A drum's thin wooden shell needs help to stay round where the heads pull on its ends. This part stiffens one end from inside.

- Shell: 543.6 mm bore, 6 mm wall.
- The drumhead rests on the shell's end face. Its crest begins at 272.8 mm radius. From there inward, nothing may rise above a 45° cone that falls into the drum.
- Free depth inside the shell: 130 mm from the end face.
- Bores vary a little from shell to shell, and the part must sit tight against its own.
- Mass at most 0.4 kg.
- It stays in for the drum's life, in damp and dry rooms.
- Two to a drum: 6,000 a year.

Bending stiffness grows with the cube of thickness. A 6 mm ring glued to a 6 mm shell makes the end eight times as stiff as the shell alone. In maple, at about 0.7 kg/dm³, a depth of 50 mm weighs 0.33 kg; 65 mm would pass the limit.

The ring is a steam-bent strip with its grain running round. At a radius of 269 mm the outer fibres stretch only 1.1 percent. It is left open and trimmed to its own shell, then sprung in until the ends butt, with 0.2 mm at the seam for glue. A closed ring would need a bore of exact size. The outside leaves 0.05 mm for glue against the shell.

Its outer end is bevelled at 45° on the cone given, from 1 mm below the end face at the shell to 7 mm at the inside. The same router cut makes the shell's edge and this bevel.

The part in CadQuery (millimetres):

```python
"""Reinforcing ring."""

from math import degrees
import cadquery as cq

SHELL_R = 277.8
SHELL_WALL = 6  # three plies laminated in a mould, their butt seams staggered
EDGE_R, CREST = 4, 1  # bearing edge: round outside, a faced crest on the shell alone, 45 degrees inside
BORE_R = SHELL_R - SHELL_WALL
CREST_R = SHELL_R - EDGE_R - CREST  # where the bevel starts
LINER_WALL, LINER_DEPTH = 6, 50  # reinforcing rings
LINER_SEAM = 0.2  # each is an open strip, trimmed to its own shell and sprung in until its glued ends butt
GAP = 0.05  # for glue
LINER_R = BORE_R - GAP - LINER_WALL / 2
LINER_ARC = 360 - degrees(LINER_SEAM / LINER_R)

inner, outer = LINER_R - LINER_WALL / 2, LINER_R + LINER_WALL / 2
ring = (  # z = 0 at the shell's crest, whose bevel runs on through it
    cq.Workplane("XZ")
    .polyline([(inner, -LINER_DEPTH), (outer, -LINER_DEPTH), (outer, outer - CREST_R), (inner, inner - CREST_R)])
    .close()
    .revolve(LINER_ARC, (0, 0, 0), (0, 1, 0))
)

result = ring
```
